A rotor with a prism sends light from one feed fibre into eight channel fibres in turn. Design the fixed housing round it, closed to room light; 1,200 a year, one per reader.

Datum: the motor's axis on top of the 5 mm chassis plate, z up.
- Motor: under the plate, with four M3 threads on a 31 mm square.
- Rotor: 26 mm across, z 2 to 28.
- Fibres: the feed on the axis, the channels at 9 mm radius every 45° from +x. They enter from above in 6 x 8 mm ferrules.
- Each fibre has a silica lens, 5 mm across, 2.2 mm thick, f 7.5 mm, so that the beams inside the housing run parallel. Beams need 4 mm.
- A 36 mm clamp disc covers the ferrules, with M3 screws at 15 mm radius, 112.5° and 292.5°.
- A 4 x 12 mm Hall switch points inward from -x at z 20, its tip 14.5 mm from the axis.
- The lamp stands 31 mm away toward -y, the rear panel's foot 29.5 mm toward +y.

The housing must hold nine fibres and lenses square to a turning prism and keep room light out. It is turned from 6061-T6, so bore, flange and top share one axis. The seats are then drilled, and it is anodised black against stray light.

A 30 mm bore, 29 mm deep, leaves 2 mm round the rotor and 1 mm above it. The solid top is 16 mm thick. Each seat steps from 6.05 mm, 8 mm deep, to 5.1 mm, 15 mm deep, and the lens rests on a ledge round a 4 mm hole. The fibre's end is then about 5.5 mm over the lens's flat face. Visible light focuses at 7.5 - 2.2 / 1.46 = 6.0 mm and ultraviolet nearer, so this lies between them.

Neighbouring ferrule bores keep 2 x 9 x sin 22.5° - 6.05 = 0.8 mm of metal.

The 54 mm flange takes the motor's four screws outside the 36 mm body and still clears the lamp and the panel's foot.

The model, in FreeCAD:

```python
"""Distributor. The feed fibre stands on the axis, the eight channel fibres round it, each at the focus of a lens."""

import math
import FreeCAD as App
import Part
from FreeCAD import Vector

HALL = (4, 12)
DECK = 60
NEMA17 = 31
LENS = (5, 2.2, 1.1)
FERRULE_D = 6
FERRULE_L = 8
CLAMP_R = 15
BEAM_D = 4
HUB_FLANGE = (54, 4)
HUB_D = 36
HUB_BORE = 30
HUB_H = 45
HUB_ROOM = 29
HUB_SEAT = 15
FIBRE_R = 9
ROTOR_Z = 62
ROTOR_INDEX = 18
PITCH = {2.5: 0.45, 3: 0.5, 4: 0.7, 5: 0.8, 6: 1}
CLEAR = {3: 3.4, 4: 4.5}
X = Vector(1, 0, 0)
Z = Vector(0, 0, 1)


def square(pitch, x=0, y=0):
    return [(x + i * pitch / 2, y + j * pitch / 2) for i in (-1, 1) for j in (-1, 1)]


def ring(radius, count):
    return [(radius * math.cos(k * math.tau / count), radius * math.sin(k * math.tau / count)) for k in range(count)]


def seat(point, out=Z):
    """A place on a face, with its z pointing out of the face."""
    return App.Placement(Vector(*point), App.Rotation(Z, out))


def level(points, z, out=Z):
    return [seat((x, y, z), out) for x, y in points]


HUB_FIBRES, HUB_SCREWS = ring(FIBRE_R, 8) + [(0, 0)], ring(CLAMP_R, 16)[5::8]


def disc(d, z0, z1, points):
    return [Part.makeCylinder(d / 2, z1 - z0, Vector(x, y, z0)) for x, y in points]


def drill(places, d, depth):
    hole = Part.makeCylinder(d / 2, depth, Vector(0, 0, -depth))
    return [hole.transformed(place.toMatrix()) for place in places]


def tap(places, d, depth):
    """Blind threads, drilled four pitches deeper."""
    return drill(places, d, depth) + drill(places, d - PITCH[d], depth + 4 * PITCH[d])


def fibre_seats(places, lens_depth):
    """A ferrule stands on the upper step, a lens lies convex side down on the lower one."""
    return drill(places, FERRULE_D + 0.05, FERRULE_L) + drill(places, LENS[0] + 0.1, lens_depth)


part = Part.makeCylinder(HUB_FLANGE[0] / 2, HUB_FLANGE[1])
part = part.fuse(Part.makeCylinder(HUB_D / 2, HUB_H)).removeSplitter()
part = part.cut(Part.makeCylinder(HUB_BORE / 2, HUB_ROOM))
part = part.cut(fibre_seats(level(HUB_FIBRES, HUB_H), HUB_SEAT))
part = part.cut(disc(BEAM_D, HUB_ROOM, HUB_H, HUB_FIBRES))
part = part.cut(tap(level(HUB_SCREWS, HUB_H), 3, 6))
part = part.cut(drill([seat((-HUB_D / 2, 0, ROTOR_Z + ROTOR_INDEX - DECK), -X)], HALL[0] + 0.1, 5))
part = part.cut(disc(CLEAR[3], 0, HUB_FLANGE[1], square(NEMA17)))

result = part.removeSplitter()
Part.show(result)
```
